- Endless track of a small robot, for hard floors, carpet and gravel. 400 a year.
- Path, from the sprocket's axis: sprocket radius 31.5 mm; idler, same radius, 374 ahead at equal height; road wheels of 25 mm radius, the first 62.5 ahead and the last 308.5 ahead, all 69.5 lower.
- The idler adjusts 5 mm back and 11 mm forward.
- All wheels have a central groove, 10 mm wide and 7 mm deep. In the sprocket's groove stand 14 round-bottomed pockets, 9 mm wide at the rim.
- The frame's plates measure 54 mm over their outsides; the track should cover them. The hull's side is 39 mm from the track's middle.
- Pull: 91 N at stall. Up to 152 N on one road wheel.

Grip and bending round a 25 mm radius call for rubber, but rubber alone stretches too much. A 58 x 4 mm band at about 5.5 MPa grows 7 % under 91 N, 1 mm on each lug's pitch, which is all the play in a pocket. So natural rubber is compression moulded round a ply of nylon cord, for which the band leaves a space 0.6 mm thick and 56 mm wide.

The cord lies 1.5 mm from the inner face, so the pitch is 2π x 33 / 14 = 14.8 mm. The loop measures 1,006 mm there and takes 68 lugs.

A lug is 8 mm long at its foot for the 9 mm pocket, 8.6 mm wide for the 10 mm groove and 6 mm high for its 7 mm depth. The same lugs guide the track on every wheel.

At 58 mm the band covers the plates by 2 mm a side and clears the hull by 10 mm. Outside stand 33 tapered cleats, 8 mm high, each with two lobes.

CAD program (CadQuery, mm):

```python
"""Track. X forward, Y up from the ground, Z across from the track's middle; the sprocket's axis stands at X -139, Y 106.5."""

from math import asin, atan2, cos, degrees, hypot, pi, sin, sqrt, tau
import cadquery as cq

AXLE_Z, DRIVE_X, IDLER_X = 106.5, -139, 235
TRACK_W, BAND = 58, 4
NEUTRAL, CORD_T, CORD_W = 1.5, 0.6, 56  # the cord ply is the pitch line: from the band's inner face, thickness, width
CLEATS, CLEAT_H, CLEAT_FOOT, CLEAT_TIP, CLEAT_NOTCH, LOBE_R, CLEAT_X = 33, 8, 6, 3.5, (6, 3.5), 7, 68
LUGS, LUG_H, LUG_FOOT, LUG_TIP_R, LUG_TIP_W = 68, 6, (8, 9), 2.5, 7  # foot along, and across at the pitch line; their pitch, 14.8, is the sprocket's
END_D = 63
WHEEL_D = 50
WHEEL_Z = CLEAT_H + BAND + WHEEL_D / 2
MIDDLE_X = 46.5
WHEEL_PITCH = 82
BOGIE_X = (MIDDLE_X - WHEEL_PITCH, MIDDLE_X + WHEEL_PITCH)
REACH = WHEEL_PITCH / 2
WHEEL_X = [x + e * REACH for x in BOGIE_X for e in (-1, 1)]


def string_ways(circles):
    """The heading of the taut string as it leaves each circle."""
    return [atan2(b[1] - a[1], b[0] - a[0]) + asin((a[2] - b[2]) / hypot(b[0] - a[0], b[1] - a[1])) for a, b in zip(circles, circles[1:] + circles[:1])]


def touch(c, way):
    """The point of a circle where the string has this heading."""
    return (c[0] + c[2] * sin(way), c[1] - c[2] * cos(way))


def round_circles(circles, plane="XY"):
    """The outline that a taut string takes, anticlockwise round circles (x, y, radius); a negative radius is a hollow."""
    ways = string_ways(circles)
    outline = cq.Workplane(plane).moveTo(*touch(circles[0], ways[-1]))
    for k, c in enumerate(circles):
        if c[2]:
            sweep = (ways[k] - ways[k - 1]) % tau - tau * (c[2] < 0)
            outline = outline.threePointArc(touch(c, ways[k - 1] + sweep / 2), touch(c, ways[k]))
        outline = outline.lineTo(*touch(circles[(k + 1) % len(circles)], ways[k]))
    return outline.close()


def track_circles(out):
    """The circles that the track runs round, this far out from the band's inner side."""
    return [(DRIVE_X, AXLE_Z, END_D / 2 + out), (WHEEL_X[0], WHEEL_Z, WHEEL_D / 2 + out),
            (WHEEL_X[-1], WHEEL_Z, WHEEL_D / 2 + out), (IDLER_X, AXLE_Z, END_D / 2 + out)]


def track_loop(out):
    """The outline inside the track, this far out from the band's inner side."""
    return round_circles(track_circles(out))


def track_places(count):
    """Even places on the pitch line, X along the track and Y outward."""
    circles = track_circles(NEUTRAL)
    ways = string_ways(circles)
    arcs = [c[2] * ((ways[k] - ways[k - 1]) % tau) for k, c in enumerate(circles)]
    runs = [sqrt((b[0] - a[0]) ** 2 + (b[1] - a[1]) ** 2 - (a[2] - b[2]) ** 2) for a, b in zip(circles, circles[1:] + circles[:1])]
    length = sum(arcs) + sum(runs)
    places = []
    for n in range(count):
        # distance anticlockwise from the top of the sprocket
        left = (DRIVE_X - CLEAT_X + length * n / count) % length
        for k, c in enumerate(circles):
            if left <= arcs[k]:
                way = ways[k - 1] + left / c[2]
                x, y = touch(c, way)
                break
            left -= arcs[k]
            way = ways[k]
            x, y = touch(c, way)
            x, y = x + left * cos(way), y + left * sin(way)
            if left <= runs[k]:
                break
            left -= runs[k]
        places.append(cq.Location((x, y, 0), (0, 0, 1), degrees(way + pi)))
    return places


def make_track_cord():  # 28 turns of cord, wound from one edge of the band; they are drawn as one ply
    return (
        track_loop(NEUTRAL + CORD_T / 2).extrude(CORD_W)
        .cut(track_loop(NEUTRAL - CORD_T / 2).extrude(CORD_W))
        .translate((0, 0, -TRACK_W / 2))
    )


def at_places(part, count):
    """Copies of a part at even places on the track."""
    return cq.Workplane().newObject([part.val().moved(place) for place in track_places(count)])


foot, (notch_w, notch_deep) = BAND - NEUTRAL, CLEAT_NOTCH
crest = foot + CLEAT_H
right = [(TRACK_W / 2, 0, 0), (TRACK_W / 2, foot, 0), (TRACK_W / 2 - LOBE_R - 0.5, crest - LOBE_R, LOBE_R), (notch_w / 2 + LOBE_R - 1, crest - LOBE_R, LOBE_R)]
cleat = (
    round_circles([*right, (0, crest - notch_deep + 1.5, -1.5), *[(-x, y, r) for x, y, r in reversed(right)]], "ZY")
    .extrude(CLEAT_FOOT / 2, both=True)
    .intersect(
        round_circles([(CLEAT_FOOT / 2, 0, 0), (0, crest - CLEAT_TIP / 2 + 0.2, CLEAT_TIP / 2), (-CLEAT_FOOT / 2, 0, 0)])
        .extrude(TRACK_W, both=True)
    )
)

(long, wide), tip = (v / 2 for v in LUG_FOOT), -NEUTRAL - LUG_H
lug = (
    round_circles([(long, -NEUTRAL, 0), (long, -CORD_T, 0), (-long, -CORD_T, 0), (-long, -NEUTRAL, 0), (0, tip + LUG_TIP_R, LUG_TIP_R)])
    .extrude(wide, both=True)
    .intersect(
        cq.Workplane("ZY")
        .polyline([(wide, 0), (-wide, 0), (-LUG_TIP_W / 2, tip - 0.1), (LUG_TIP_W / 2, tip - 0.1)])
        .close()
        .extrude(LUG_FOOT[0], both=True)
    )
)

track = (
    track_loop(BAND).extrude(TRACK_W / 2, both=True)
    .cut(track_loop(0).extrude(TRACK_W / 2, both=True))
    .union(at_places(lug, LUGS))
    .union(at_places(cleat, CLEATS))
    .cut(make_track_cord())
)

result = track
```
